A depth camera looks forward through a slot in a robot's hood, and needs a housing that holds it and closes the slot round it. The camera is 90 x 24 mm with round ends and 25 mm deep. It sits on a mounting plate of 122 x 16 mm with M3 screws 110 mm apart, and sees 90 degrees across and 60 high. From the middle of the plate's front face as datum, the hood's inner face lies 34.7 mm ahead. The hood is 3 mm ASA, leans back by 5 degrees, and curves sideways at a radius of about 450 mm; from 30 mm to the robot's left of the datum it runs flat. Its slot is 142 x 52 mm, centred on the camera. The camera weighs 75 g and must come out from behind; cleaning liquid must stay outside. We build 400 robots a year.

The front face has to follow a curved, leaning hood, while the back is flat for the camera. Printing makes that shape without a tool, and 400 a year don't repay a mould. In ASA the housing bonds to the hood of the same material.

The front is 162 x 68 mm and so overlaps the slot by 10 mm at the ends and 8 mm above and below. That ring takes the glue, with a 0.15 mm gap, and keeps liquid out between hood and housing. Toward the back the body narrows to 130 x 40 mm.

The camera slides in from behind, into a pocket with 0.4 mm of play all round. Ahead of it a scoop opens from 92 x 25 mm at about 60 degrees to each side and 42 degrees up and down, wider than the camera's view.

Round the camera, the 0.4 mm gap would lead liquid from the scoop into the hood, since the plate, 16 mm high, leaves the 24.8 mm high pocket open above and below. So the camera's front edge stands 2 mm ahead of the scoop's root, which leaves a groove all round it, at its mouth 2.3 mm wide above and below and 4.4 mm at the ends. A bead of neutral-cure silicone fills the groove, flush with the camera's front and so out of its view. It is laid from ahead, through the slot, once the camera is screwed in, and cures for a day before the hood is washed. It is cut to take the camera out, and laid anew afterwards.

Two holes, 4 mm wide and 7.5 mm deep, take melted-in M3 inserts, since screws driven into printed plastic wear out.

The part in CadQuery (millimetres):

```python
"""Nose bezel, in the robot's axes: forward is -x, left is -y, up is +z. The middle of the camera plate's front face is at (-413, 0, 282)."""

import math
import cadquery as cq

WALL = 3
DRAFT = 5
RIM_Z = 222
GLUE = 0.15
NOSE_X, NOSE_R = -456, 460
BLEND_R = 8
POD_X = NOSE_X + 1
NOSE_EYE_Z = 282
CAMERA = (90, 24, 25)
CAMERA_EARS = 110
NOSE_BEZEL_X = -413
SIDES = (-1, 1)  # left, right


def slope(angle):
    return math.tan(math.radians(angle))


def hood_plan(workplane, z, skin):
    """The front of the hood at height z: the scanner's bulge on the left runs into the round nose with a radius."""
    inset = skin / math.cos(math.radians(DRAFT)) + (z - RIM_Z) * slope(DRAFT)
    centre_x = NOSE_X + NOSE_R
    nose_r = NOSE_R - inset
    pod_x = POD_X + inset
    blend_r = BLEND_R + skin
    run = pod_x - blend_r - centre_x
    blend_y = -math.sqrt((nose_r + blend_r) ** 2 - run**2)
    share = nose_r / (nose_r + blend_r)
    side_y, inner_x = 100, -400
    return (
        workplane.moveTo(inner_x, -side_y)
        .lineTo(pod_x, -side_y)
        .lineTo(pod_x, blend_y)
        .tangentArcPoint((centre_x + run * share, blend_y * share), relative=False)
        .threePointArc(
            (NOSE_X + inset, 0),
            (centre_x - math.sqrt(nose_r**2 - side_y**2), side_y),
        )
        .lineTo(inner_x, side_y)
        .close()
    )


def hood_form(skin):
    """The inside of the hood's nose, from just below the bezel to just above it."""
    bottom, top = 240, 324
    lower = hood_plan(cq.Workplane("XY", origin=(0, 0, bottom)), bottom, skin)
    return hood_plan(lower.workplane(offset=top - bottom), top, skin).loft(ruled=True)


back_x = NOSE_BEZEL_X
z = NOSE_EYE_Z
front = (162, 68)
back = (130, 40)
scoop = (150, 56)
scoop_x = NOSE_X + 3
room = hood_form(WALL).translate((GLUE, 0, 0))

# looks forward, x to the right side
rear = cq.Plane(origin=(back_x, 0, z), xDir=(0, 1, 0), normal=(-1, 0, 0))
housing = (
    cq.Workplane(rear)
    .slot2D(*back)
    .workplane(offset=18)
    .slot2D(*front)
    .workplane(offset=back_x - scoop_x - 18)
    .slot2D(*front)
    .loft(ruled=True)
    .intersect(room)
)

camera = cq.Workplane(rear).slot2D(CAMERA[0] + 0.8, CAMERA[1] + 0.8).extrude(60)

groove = CAMERA[2] - 2  # starts 2 behind the camera's front: a groove for the silicone bead
opening = (
    cq.Workplane(rear)
    .workplane(offset=groove)
    .slot2D(CAMERA[0] + 2, CAMERA[1] + 1)
    .workplane(offset=back_x - scoop_x - groove)
    .slot2D(*scoop)
    .loft(ruled=True)
)

screws = (
    cq.Workplane(rear)
    .pushPoints([(side * CAMERA_EARS / 2, 0) for side in SIDES])
    .circle(2)
    .extrude(7.5)
)

result = housing.cut(camera).cut(opening).cut(screws)
```
